- Covers a motor's or pin's end on a drone's camera gimbal. It hides the screws and protects the leads that bend there.
- It sits on a round aluminium boss, 17.1 mm across. A shoulder, at least 19 mm across, lies 0.6 below the boss's face, which is the datum.
- Under it: screw heads 3.2 mm across and 1.3 high on an 11 mm circle, and thin leads up to 1.4 above the face.
- One of the three places swings past a fixed post that stands 4.2 mm off the face.
- Seen in every product picture, beside grey painted castings.
- Every gram loads the gimbal's small motors.
- 60,000 a year for all three places, with one shape.

A shallow round lid with a visible face can be turned from 6061-T6 bar. It needs no mould, and anodising gives it a grey that suits the castings.

The rim is 19 mm outside, no wider than the shoulder, and 17.2 mm inside, so it centres on the boss with 0.1 mm of play. It reaches 0.6 mm below the boss's face and stands on the shoulder. That overlap gives glue a hold, and no screw shows.

Inside there is 1.9 mm of height above the face, enough for the 1.3 mm heads and the leads. The face is 0.7 mm thick and the rim 0.9, which keeps the lid light. In all it stands 2.6 mm off the boss, so it passes the post. A 0.6 mm chamfer breaks the outer edge.

It is hollowed and parted off first, then turned round so that the show face is cut last.

The model, in build123d:

```python
"""Gimbal cap."""

from build123d import *

HUB_D = 19
CAP_H = 2.6


def polygon(points):
    """A face through the points; a third number rounds that corner."""
    face = Face(Wire.make_polygon([(p[0], p[1], 0) for p in points]))
    for p in points:
        if len(p) > 2 and p[2]:
            face = face.fillet_2d(p[2], [face.vertices().sort_by_distance((p[0], p[1], 0))[0]])
    return face if face.normal_at().Z > 0 else -face


def turned(profile):
    """A profile of radii and heights, turned about z."""
    return Solid.revolve(Plane.XZ * polygon(profile), 360, Axis.Z)


GIMBAL_CAP_PROFILE = [(HUB_D / 2 - 0.9, -0.6), (HUB_D / 2, -0.6), (HUB_D / 2, CAP_H - 0.6), (HUB_D / 2 - 0.6, CAP_H), (0, CAP_H), (0, CAP_H - 0.7), (HUB_D / 2 - 0.9, CAP_H - 0.7)]

with BuildPart() as cap:
    add(turned(GIMBAL_CAP_PROFILE))

result = cap.part
```
